Welding current has to leave a slowly turning spindle without passing its bearing. Brushes collect it from this part, which sits on the spindle's free end.

Requirements, with lengths counted inward from the spindle's end face:

- Spindle: steel, 49.98 mm diameter, end face bare with a 1 mm chamfer, and an M12 thread in its centre.
- Two copper-graphite brushes, hollowed to a radius of 40, each 40 round the circumference and 25 along the axis. They run from 7.5 to 32.5.
- The spindle's bearing lies beyond 40.
- Outward there is over 100 of free space.
- Current: 350 A at 40 % duty.
- Motion: up to 60°/s, half a turn each way.
- Metal dust is about. The owner wants to renew the running surface rather than buy a new spindle.
- 400 a year.

The current needs one dependable joint to the spindle and one good running surface. I make the part a cup: its floor is pressed on the spindle's bare end by an M12 screw, and its outside is the track. The joint then depends on screw force and not on the fit of the bore. It has about 16.7 cm², so 350 A is 21 A/cm², close to the 17.5 under the brushes.

Brass conducts well, does not rust under the brushes and turns quickly from bar. It stays bare, since paint or lacquer would insulate.

The outside is 80, to suit the brushes, and the track runs on to 34, past their edge at 32.5. The cup ends at 36, short of the bearing. The floor is 10 thick with a 13.5 hole. The 15 mm wall leaves metal to skim a worn track, and a lead-in at the bore helps the cup onto the spindle.

The part in build123d (millimetres):

```python
"""Slip ring. The brushes run on it. Its screw presses its floor on the spindle's bare end, and the welding current passes there."""

import math
from build123d import *

LEAD_IN = 0.5
CLEAR = {3: 3.4, 4: 4.5, 5: 5.5, 6: 6.6, 8: 9, 10: 11, 12: 13.5, 16: 18}
SLIP_RING = (80, 46, 10)
TAIL_SHAFT = 50
Z = Vector(0, 0, 1)
ORIGIN = Vector(0, 0, 0)


def rounded(corners):
    """Corners (u, v) or (u, v, radius), anticlockwise, as the circles that the outline wraps."""
    points, circles = [Vector(c[0], c[1]) for c in corners], []
    for k, corner in enumerate(corners):
        a, b = (points[k] - points[k - 1]).normalized(), (points[(k + 1) % len(points)] - points[k]).normalized()
        r = math.copysign(corner[2] if len(corner) > 2 else 0, a.cross(b).Z)
        centre = points[k] + Z.cross(a + b) * (r / (1 + a.dot(b)))
        circles.append((centre.X, centre.Y, r))
    return circles


def outline(plane, circles, inset=0):
    """The face whose edge wraps circles (u, v, radius) anticlockwise; a negative radius is a hollow."""
    circles = [(Vector(u, v), r - inset) for u, v, r in circles]
    if len(circles) == 1:
        return Face(Wire.make_circle(circles[0][1], plane.shift_origin(plane.from_local_coords(circles[0][0]))))
    sides = []
    for (a, ra), (b, rb) in zip(circles, circles[1:] + circles[:1]):
        along, lean = (b - a).normalized(), (ra - rb) / (b - a).length
        sides.append(along * lean + along.cross(Z) * math.sqrt(1 - lean ** 2))
    edges, place = [], plane.from_local_coords
    for k, (centre, r) in enumerate(circles):
        before, after, (following, r_next) = sides[k - 1], sides[k], circles[(k + 1) % len(circles)]
        if r:
            sweep = math.degrees(math.atan2(before.cross(after).Z, before.dot(after))) % math.copysign(360, r)
            edges.append(Edge.make_three_point_arc(*(place(centre + before.rotate(Axis.Z, sweep * f) * r) for f in (0, 0.5, 1))))
        edges.append(Edge.make_line(place(centre + after * r), place(following + after * r_next)))
    return Face(Wire(edges))


def spun(profile, origin=ORIGIN, way=Z):
    """A body of revolution; profile is (radius, height) or (radius, height, corner radius), anticlockwise."""
    frame = Plane(origin, z_dir=way)
    return Solid.revolve(outline(Plane(origin, x_dir=frame.x_dir, z_dir=-frame.y_dir), rounded(profile)), 360, Axis(origin, way))


SLIP_RING_PROFILE = [(CLEAR[12] / 2, -SLIP_RING[2]), (SLIP_RING[0] / 2, -SLIP_RING[2]), (SLIP_RING[0] / 2, SLIP_RING[1] - SLIP_RING[2] - 2), (SLIP_RING[0] / 2 - 2, SLIP_RING[1] - SLIP_RING[2]),
                     (TAIL_SHAFT / 2 + LEAD_IN, SLIP_RING[1] - SLIP_RING[2]), (TAIL_SHAFT / 2, SLIP_RING[1] - SLIP_RING[2] - LEAD_IN), (TAIL_SHAFT / 2, 0), (CLEAR[12] / 2, 0)]

with BuildPart() as cup:
    add(spun(SLIP_RING_PROFILE))

result = cup.part
```
